For shipping and storage we have to cover the open end of a vacuum instrument. A fragile assembly, 32 mm wide, stands 53 mm out of a flange that is 70 mm across. The flange's face is our datum. In it lies a recess 48.3 mm wide with a sharp sealing edge 0.65 mm down, which nothing may touch. The flange is 12.7 mm thick and has six 6.7 mm through holes on a 58.7 mm circle.

The cover keeps off dust, fingers and knocks. It needn't hold vacuum. Customers take it off once and put it back whenever the instrument goes on the shelf, so it must come off with a hand tool and shed no dirt. 300 a year, and there is no budget for a press tool.

This is a thin round hat with a brim, and at 300 a year without a press tool, spinning suits it: the sheet is formed over a simple mandrel. I use 0.91 mm aluminium 3003, which is light and can be polished clean. The sheet must be bought soft, as 3003-O, and not half-hard as H14: the hat is nearly twice as deep as it is wide, and half-hard sheet is likely to crack on the way. Spinning hardens the wall again; if it gets too hard to form, it is annealed between passes.

The hat is 47 mm across and 88 mm high. Inside it leaves 6.6 mm beside the assembly and 34 mm above it, so a small dent doesn't reach anything. The bends have inside radii of 2 mm, about two sheet thicknesses, so the metal isn't overstrained.

The brim matches the 70 mm flange. Its flat part begins at a radius of 25.5 mm, outside the recess, so it rests on the face and stays clear of the sealing edge. Two opposite 4.5 mm holes on the 58.7 mm circle take M4 screws through the flange's own holes. Two are enough for a cover that carries no load, and they are quick to undo.

CAD program (build123d, mm):

```python
"""Cap."""

from math import cos, radians, sin
from types import SimpleNamespace as Sizes
from build123d import *

M4 = Sizes(d=4, pitch=0.7, clear=4.5, head=7, key=3, flats=7, button=(7.6, 2.2, 2.5))
CF40 = Sizes(d=70, t=12.7, holes=6, hole=6.7, circle=58.7, recess=48.3, knife=41.9, edge=0.8, groove=0.4, slot_angle=0)
FRONT = -90
CAP_D, CAP_H, CAP_T, CAP_R = 47, 88, 0.91, 2
DOWN = (Align.CENTER, Align.CENTER, Align.MAX)


def polar(r, angle):
    return r * cos(radians(angle)), r * sin(radians(angle))


CAP_SPOTS = [polar(CF40.circle / 2, a) for a in (FRONT, -FRONT)]


def holes(places, d, depth=None):
    """Holes in the piece being built, down the z of each place; through if no depth is given."""
    with Locations(*places):
        if depth:
            Cylinder(d / 2, depth, align=DOWN, mode=Mode.SUBTRACT)
        else:
            Hole(d / 2)


outer, inner, brim = CAP_D / 2, CAP_D / 2 - CAP_T, CF40.d / 2
with BuildPart() as cap:
    with BuildSketch(Plane.XZ):
        with BuildLine():
            FilletPolyline((0, CAP_H), (outer, CAP_H), (outer, CAP_T), (brim, CAP_T), radius=(CAP_R + CAP_T, CAP_R))
            FilletPolyline((0, CAP_H - CAP_T), (inner, CAP_H - CAP_T), (inner, 0), (brim, 0), radius=(CAP_R, CAP_R + CAP_T))
            Line((0, CAP_H), (0, CAP_H - CAP_T))
            Line((brim, 0), (brim, CAP_T))
        make_face()
    revolve(axis=Axis.Z)
    holes(CAP_SPOTS, M4.clear)

result = cap.part
```
